This tie pulls a folding drone arm against its fork. One end is held in an 8 mm cross pin, about which the tie swings 30°; the other guides a sliding cam pin.

Measure from the cross pin's axis. The pin has a flat at 3 mm and an M5 thread through it. The cam pin's axis lies at 61.9 mm when shut, and its near flat 3.5 mm closer. The cam pin needs 0.5 mm of free travel toward the cross pin. An M4 x 25 screw comes from the far side through 9.7 mm of disc springs and the 7 mm thick cam pin, and must find its thread in the tie.

The tie passes slots 7.6 mm wide. Tension reaches 1.3 kN each time the latch passes its dead centre. It must be possible to tighten it in place with a spanner. Pesticide and water get at it. Yearly need: 1,600.

A tie that must be gripped by a spanner and pass a 7.6 mm slot suggests hexagon bar: 6 mm across flats is 6.9 over the corners. Sawn from 420 stainless and hardened, it needs no milled flats.

One end has an M5 thread and a 1.2 mm relief, so the shoulder seats fully on the cross pin's flat at 3 mm. The relief is 3.8 mm thick and is the weakest section: 1,300 N / 11.3 mm² = 115 MPa, low for hardened steel.

The far end stops at 57.9 mm, which leaves the cam pin its 0.5 mm of travel. It is tapped M4, 11 mm deep. The screw reaches 25 - 9.7 - 7 - 0.5 = 7.8 mm into it, so about 3 mm remains for setting the springs.

The model, in FreeCAD:

```python
"""Latch stud."""

import math
import FreeCAD as App
import Part
from FreeCAD import Vector

PITCH = {3: 0.5, 4: 0.7, 5: 0.8, 6: 1, 8: 1.25, 12: 1.75}
ANCHOR_U = -10
ANCHOR_FLAT = 3
LUG_TO = 38
CAM_R = 11
CAM_THROW = 3
CAM_PAST = 15
CAM_PIN_FLAT = 3.5
CAM_FLOAT = 0.5


def cos(degrees):
    return math.cos(math.radians(degrees))


CAM_U = LUG_TO + CAM_R + CAM_THROW * cos(CAM_PAST)


def drilled(d, depth, point=False):
    """The room of a hole from z = 0 down, with the drill's point if it is blind."""
    hole = Part.makeCylinder(d / 2, depth, Vector(0, 0, -depth))
    return hole.fuse(Part.makeCone(0, d / 2, 0.3 * d, Vector(0, 0, -depth - 0.3 * d))) if point else hole


def tapped(d, depth):
    """The room of a blind thread from z = 0 down, over its core hole."""
    return drilled(d, depth).fuse(drilled(d - PITCH[d], depth + 3 * PITCH[d], point=True)).removeSplitter()


STUD_AF = 6
STUD_RELIEF = 1.2
STUD_TAP = 11
STUD_L, STUD_THREAD = CAM_U - ANCHOR_U - CAM_PIN_FLAT - CAM_FLOAT, (-4, ANCHOR_FLAT - STUD_RELIEF)

(start, end), corner = STUD_THREAD, STUD_AF / 2 / cos(30)

# hexagonal body, with a corner on +x
points = [Vector(corner * cos(a), corner * math.sin(math.radians(a)), end + STUD_RELIEF) for a in range(0, 360, 60)]
body = Part.Face(Part.makePolygon(points + points[:1])).extrude(Vector(0, 0, STUD_L - end - STUD_RELIEF))

# thread with its lead-in chamfer and relief
lead = Part.makeCone(1.9, 2.5, 0.6, Vector(0, 0, start))
thread = Part.makeCylinder(2.5, end - start - 0.6, Vector(0, 0, start + 0.6))
relief = Part.makeCylinder(1.9, STUD_RELIEF, Vector(0, 0, end))

stud = body.multiFuse([relief, thread, lead]).removeSplitter()
stud = stud.cut(tapped(4, STUD_TAP).translated(Vector(0, 0, STUD_L))).removeSplitter()

result = stud
Part.show(result)
```
